Above the rear wheel opening of a robot's base, a strip of 2 mm aluminium skirt is left bare and rather weak. It needs a facing that also backs it up, one on each slanting rear wall, so 120 a year. Heights are from the floor. The wheel opening ends at 208 mm. A trim band round it reaches up to 234, and another band begins at 307; both stand 4 mm proud of the skirt. The flat wall is about 258 mm long, from the skirt's end to its bend. The band round the opening lies under only the 111 mm next to the bend; beyond it the skirt is bare down to a low band, which ends at 81. The facing must not stand out beyond the bands, where it would catch on racking, and it will be knocked and wiped down in daily use.

A flat sheet does both jobs, and the laser cuts it with no tool. I take 2 mm 5052, like the skirt under it. Bonded over its whole face it doubles the metal above the opening, and it still lies 2 mm behind the bands' faces, so a wall or a rack's upright meets the bands first. A box's corner can still reach it, and then strikes 4 mm of metal.

It is 69 mm high in a space of 73, so a 2 mm gap runs along each band and hides small errors in their position. The length of 242 mm keeps both ends on the flat, short of the bend and of the skirt's end. There are no holes, since screws would need nuts behind the skirt.

The corners have a 2 mm radius, and the edges are brushed to a 0.2 mm break on both faces, so that they don't cut a hand or a cloth.

The model, in build123d:

```python
"""Rear panel. Over the rear wheel's arch, on each slant wall.

Drawn flat about its middle, which sits 270.5 above the floor: x runs along the wall, y up, and z outward from the skirt.
"""

import math
from build123d import *

EDGE_BREAK = 0.2  # brushed onto the cut edges of every aluminium sheet
SMALLEST_WINDOW = 50  # round its edge; what is shorter is a screw's hole


def level(z):
    """Sketches in x, y; extrudes upward."""
    return Plane.XY.offset(z)


def outline(plane, corners):
    """A face through corners (u, v) or (u, v, radius)."""
    points, runs = [Vector(c[0], c[1]) for c in corners], []
    for k, (p, corner) in enumerate(zip(points, corners)):
        radius = corner[2] if len(corner) > 2 else 0
        back, ahead = (points[k - 1] - p).normalized(), (points[(k + 1) % len(points)] - p).normalized()
        half = math.radians(back.get_angle(ahead)) / 2
        reach = radius / math.tan(half)
        runs.append([p + back * reach, p + (back + ahead).normalized() * (radius / math.sin(half) - radius), p + ahead * reach] if radius > 0 else [p])
    edges = []
    for run, following in zip(runs, runs[1:] + runs[:1]):
        if len(run) > 1:
            edges.append(Edge.make_three_point_arc(*run))
        if (following[0] - run[-1]).length > 1e-6:
            edges.append(Edge.make_line(run[-1], following[0]))
    face = Face(Wire(edges))
    return plane * (face if face.normal_at().Z > 0 else -face)


def rect(u0, u1, v0, v1, radius=0):
    return [(u0, v0, radius), (u1, v0, radius), (u1, v1, radius), (u0, v1, radius)]


def brushed(blank, thick):
    """A sheet with its outline and its windows broken on both faces; screw holes lie under their heads."""
    through = lambda edge: edge.geom_type == GeomType.LINE and abs(edge.length - thick) < 1e-3
    with BuildPart() as sheet:
        add(blank)
        sides = [face for face in sheet.faces() if any(map(through, face.edges()))]
        borders = {edge for face in sheet.faces() if face not in sides for wire in face.wires() if wire.length > SMALLEST_WINDOW for edge in wire.edges()}
        chamfer([edge for face in sides for edge in face.edges() if edge in borders], EDGE_BREAK)
    return sheet.part


BAND_HIGH = 26
SKIRT_T = 2
DECK_TOP = 330
ARCH_TOP = 208
PANELS_LOW, PANELS_TOP = ARCH_TOP + BAND_HIGH + 2, DECK_TOP + 1 - BAND_HIGH

half = (PANELS_TOP - PANELS_LOW) / 2
with BuildPart() as panel:
    extrude(outline(level(0), rect(-121, 121, -half, half, 2)), SKIRT_T)

result = brushed(panel.part, SKIRT_T)
```
